One bracket holds the hook, servo, plunger and sensor of a robot's door lock; 300 a year. The datum is the hook's pivot, held by an M4 screw, and the mounting face lies 14 mm outboard of the hook's middle plane. The frame offers two M5 threads, 22 mm behind the pivot, 51 above and 59 below it, on nut heads 1 mm proud. The door's 10 mm striker enters from the front, 4 mm below the pivot and in line with the hook, and swings outward by up to 1 mm. Ahead, a cover's back lies at 28 mm. Behind that cover, a foam seal's edge lies 21 mm inboard of the mounting face. An M8 x 1 plunger and sensor point forward, 31 and 52 mm above the pivot, 13 mm inboard of the mounting face. A servo's shaft sits 52 mm below the pivot; its body is 12.2 mm wide and 22.8 mm high, and its M2 screws lie 8.6 mm above and 19.2 mm below the shaft. The hook's 5 mm pin, 30 mm below, swings through 25° and needs end stops; its spring needs an anchor 18 mm ahead and 22 below. A tug on the door puts 410 N on the pivot.

Positions between striker, hook and servo matter most, so one sheet carries them all, laser cut in one pass and bent once. The web lies along the frame; a front flange turns inboard and guides the striker in an open slot 11.5 mm high, with 1 mm more room on the side to which the striker swings. The same flange takes the threads for plunger and sensor.

The pull acts about 15.5 mm from the web's middle: 410 N × 15.5 mm is 6.4 N m. Even if only 60 mm of the web's 150 mm height takes it, 3 mm steel sees 71 MPa. Mild steel S235 is enough, zinc plated against damp.

A curved slot, 6 mm wide at a radius of 30 mm, lets the hook's pin through. Its ends stop the hook at 0 and 25°, so no separate stops are needed. The servo drops into a rectangular window between two M2 threads. The hole for the spring's anchor starts only 2 mm from the bend, which would pull it oval, so it is left out of the laser cut, and drilled and reamed after bending.

CAD program (OpenSCAD, mm):

```openscad
/*
Latch bracket, drawn where it sits in the robot: x to the right (outboard), y to the rear, z up.

The hook's pivot is at y = -177, z = 704, the hook's middle plane at x = 136 and the mounting face at x = 150.
*/

$fn = 96;
eps = 0.01;

WALL = 3;  // thickness of the cover ahead
LEDGE = -208;
CLEAR_4 = 4.5;
CLEAR_5 = 5.5;
PRESS = 0.02;  // holes for dowel pins are reamed so much under size
TUBE = 20;
FRAME_X = 139;
STANDOFF = 40;
FRAME_FRONT = LEDGE + WALL + STANDOFF;
FRONT_POST = FRAME_FRONT + TUBE / 2;
LATCH_X = 136;
LATCH_Z = 700;
STRIKER_D = 10;
STRIKER_SWING = 1;  // the striker's head swings outward as the door opens, so the fork has so much more room on that side
HOOK_Y = -177;
HOOK_Z = 704;
HOOK_LIFT = 25;
KEY_ARM = 30;
KEY_PIN = 5;
LATCH_T = 3;
LATCH_H = 150;
LATCH_SCREW = 55;
RIVET_NUT_HEAD = 1;
LATCH_WEB = FRAME_X + TUBE / 2 + RIVET_NUT_HEAD;
LATCH_FACE = LEDGE + WALL + 0.5;
SPRING_ANCHOR = [-18, -22];
SERVO_Z = 652;
SERVO_EARS = [8.6, -19.2];
PLUNGER_AT = [137, 735];
SENSOR_AT = [137, 756];
SIDES = [-1, 1];

root = LATCH_FACE + 2 * LATCH_T;
end = FRAME_FRONT + TUBE;
slack = 0.5 / KEY_ARM * 180 / PI;

function polar(r, angle) = r * [cos(angle), sin(angle)];

function arc(centre, r, from, to, steps = 30) =
    [for (i = [0:steps]) centre + polar(r, from + (to - from) * i / steps)];

module slot_arc(r, from, to, width) {
    polygon(concat(
        arc([0, 0], r + width / 2, from, to),
        arc(polar(r, to), width / 2, to, to + 180),
        arc([0, 0], r - width / 2, to, from),
        arc(polar(r, from), width / 2, from + 180, from + 360)
    ));
}

module hole(at, d) {
    translate(at) circle(d = d);
}

// x is the robot's y, y is its z
module web() {
    difference() {
        hull() {
            translate([root, LATCH_Z - LATCH_H / 2]) square([end - root - 4, LATCH_H]);
            for (s = SIDES)
                translate([end - 4, LATCH_Z + s * (LATCH_H / 2 - 4)]) circle(4);
        }
        translate([HOOK_Y, HOOK_Z])
            slot_arc(KEY_ARM, 270 - HOOK_LIFT + slack, 270 - slack, KEY_PIN + 1);  // its ends stop the hook
        translate([HOOK_Y, SERVO_Z + (SERVO_EARS[0] + SERVO_EARS[1]) / 2])
            square([12.8, 23.2], center = true);
        hole([HOOK_Y, HOOK_Z], CLEAR_4);
        hole([HOOK_Y, HOOK_Z] + SPRING_ANCHOR, 3 - PRESS);
        for (z = SERVO_EARS) hole([HOOK_Y, SERVO_Z + z], 2);
        for (s = SIDES) hole([FRONT_POST, LATCH_Z + s * LATCH_SCREW], CLEAR_5);
    }
}

// A bend and its straight leg, seen from above; it reaches eps into the web.
module flange() {
    centre = [LATCH_WEB - LATCH_T, root];
    leg = LATCH_WEB - LATCH_T - FRAME_X + TUBE / 2 - 0.5;
    polygon(concat(
        [[LATCH_WEB + LATCH_T, root + eps]],
        arc(centre, 2 * LATCH_T, 0, -90),
        [centre + [-leg, -2 * LATCH_T], centre + [-leg, -LATCH_T]],
        arc(centre, LATCH_T, -90, 0),
        [[LATCH_WEB, root + eps]]
    ));
}

difference() {
    union() {
        translate([LATCH_WEB, 0, 0]) rotate([90, 0, 90]) linear_extrude(LATCH_T) web();
        translate([0, 0, LATCH_Z - LATCH_H / 2]) linear_extrude(LATCH_H) flange();
    }
    translate([0, LATCH_FACE + LATCH_T + eps, 0]) rotate([90, 0, 0])
        linear_extrude(LATCH_T + 2 * eps) {
            // a fork that guides the striker
            translate([LATCH_X + STRIKER_SWING - 5, LATCH_Z])
                hull() for (s = SIDES) hole([s * 5, 0], STRIKER_D + 1.5);
            for (at = [PLUNGER_AT, SENSOR_AT]) hole(at, 8);  // tapped M8 x 1
        }
}
```
